The rider of a powered chair rests both feet on a plate ahead of the base. It folds up for getting on and off. You design the plate; two hinge arms are welded to it.

From the hinge line, with the plate down and rising 8 degrees forward:
- the tread's top is 33 mm below;
- the arms are 5 mm steel plates, their inner faces 50.6 mm either side of the chair's middle, reaching 48 mm forward under the tread;
- the fixed brackets have a flat upright face 30.5 mm behind the hinge, out to 90 mm each side. The plate must come to rest on it;
- between the arms, the brackets' cheeks reach 11 mm ahead of the hinge;
- a parking leg's foot passes at 111 mm right of the middle.

Load: 883 N, one person standing at the front edge. Wet shoes. 1,500 a year.

A tread with two turned-up tabs can be cut and folded from one sheet, so no tool is needed. It is 4 mm S355, 254 mm wide, and reaches 160 mm ahead of the hinge. It ends 107 mm right of the middle, 4 mm short of the parking leg's foot, and runs on to 147 mm on the left. The feet therefore sit 20 mm off centre.

Four slots, 86 x 14 mm, drain water. They run fore and aft, so their edges keep a wet shoe only from sliding sideways, and the front 25 mm is plain sheet. Bare paint would give it little hold fore and aft, so the plate gets outdoor anti-slip tape, 20 mm wide, once it is welded and painted: one strip of 210 mm along the front edge, and three of 80 mm beside the slots' straight edges, each in the middle of the 40 mm of sheet between two slots. The slots leave 198 mm of width, or 528 mm³. A person at the front edge bends the plate there, just beyond the arms, with 92 N m: about 174 MPa if the width shares it.

At the rear, two tabs, 28 mm wide, fold up by 100 degrees. They lean away from the brackets, so the plate rests on their rounded bends, about 31 mm below the hinge. The low contact keeps the push down, though it still reaches about 4.6 kN in that worst case. A notch between the arms clears the cheeks.

The part in CadQuery (millimetres):

```python
"""Footplate, drawn level; in use it rises forward by PLATE_RISE.
The origin is on the hinge line, in the chair's middle; x points forward along the tread, y to the left, z up."""

import math
import cadquery as cq

SIDES = (-1, 1)  # right, left
WASHER_T = 1.6
HINGE_X = 196
PLATE_RISE = 8
PLATE_T = 4
PLATE_DROP = 33
PLATE_Y0, PLATE_Y1, PLATE_FRONT, PLATE_SLOTS, PLATE_SLOT_PITCH = -107, 147, 160, 4, 54
HANGER_T = 5
HANGER_X = 160.5
CHEEK_Y = 44
HANGER_Y1 = 90
HINGE_ARM_T = 5
NOTCH_X = 20
PLATE_LUG_Y = CHEEK_Y + HANGER_T + WASHER_T


def sin(degrees):
    return math.sin(math.radians(degrees))


def cos(degrees):
    return math.cos(math.radians(degrees))


HEEL_R, HEEL_BEND, HEEL_L = 5, 100, 14  # the heel tabs lean off the brackets, and bear on them with their bends, far below the hinge
HEEL_X = -(HINGE_X - HANGER_X - HANGER_T - HEEL_R - PLATE_T + (PLATE_DROP - HEEL_R) * sin(PLATE_RISE)) / cos(PLATE_RISE)

t, tread, inner, middle = PLATE_T, -PLATE_DROP - PLATE_T, PLATE_LUG_Y + HINGE_ARM_T, (PLATE_Y0 + PLATE_Y1) / 2

# (x, y, radius)
corners = [(HEEL_X, PLATE_Y0 + 12, 3), (25, PLATE_Y0, 20), (PLATE_FRONT, PLATE_Y0, 18),
           (PLATE_FRONT, PLATE_Y1, 18), (25, PLATE_Y1, 20), (HEEL_X, 100, 6)]
notch = [(HEEL_X, inner), (NOTCH_X, inner), (NOTCH_X, -inner), (HEEL_X, -inner)]

plate = cq.Workplane("XY", origin=(0, 0, tread)).polyline([c[:2] for c in corners] + notch).close().extrude(t)
for x, y, radius in corners:
    plate = plate.edges(cq.selectors.NearestToPointSelector((x, y, tread + t / 2))).fillet(radius)

# they drain water; anti-slip tape between them and along the front edge gives the grip
slots = (
    cq.Workplane("XY", origin=(92, middle, tread))
    .rarray(1, PLATE_SLOT_PITCH, 1, PLATE_SLOTS)
    .slot2D(86, 14)
    .extrude(t)
)
plate = plate.cut(slots)

wide = HANGER_Y1 - inner - 6
outer_r = HEEL_R + t
tab = (
    cq.Sketch()
    .rect(wide, HEEL_L)
    .vertices(">Y")
    .fillet(4)
    .moved(cq.Location((0, HEEL_L / 2, 0)))
)
for s in SIDES:
    y = s * (inner + 5 + wide / 2)
    bend = (
        cq.Workplane("YZ", origin=(HEEL_X, y, tread))
        .rect(wide, t, centered=(True, False))
        .revolve(HEEL_BEND, (0, outer_r, 0), (1, outer_r, 0))
    )
    panel = cq.Plane(
        origin=(HEEL_X - outer_r * sin(HEEL_BEND), y, tread + outer_r * (1 - cos(HEEL_BEND))),
        xDir=(0, 1, 0),
        normal=(sin(HEEL_BEND), 0, cos(HEEL_BEND)),
    )
    heel = cq.Workplane(panel).placeSketch(tab).extrude(t)
    plate = plate.union(bend).union(heel)

result = plate
```
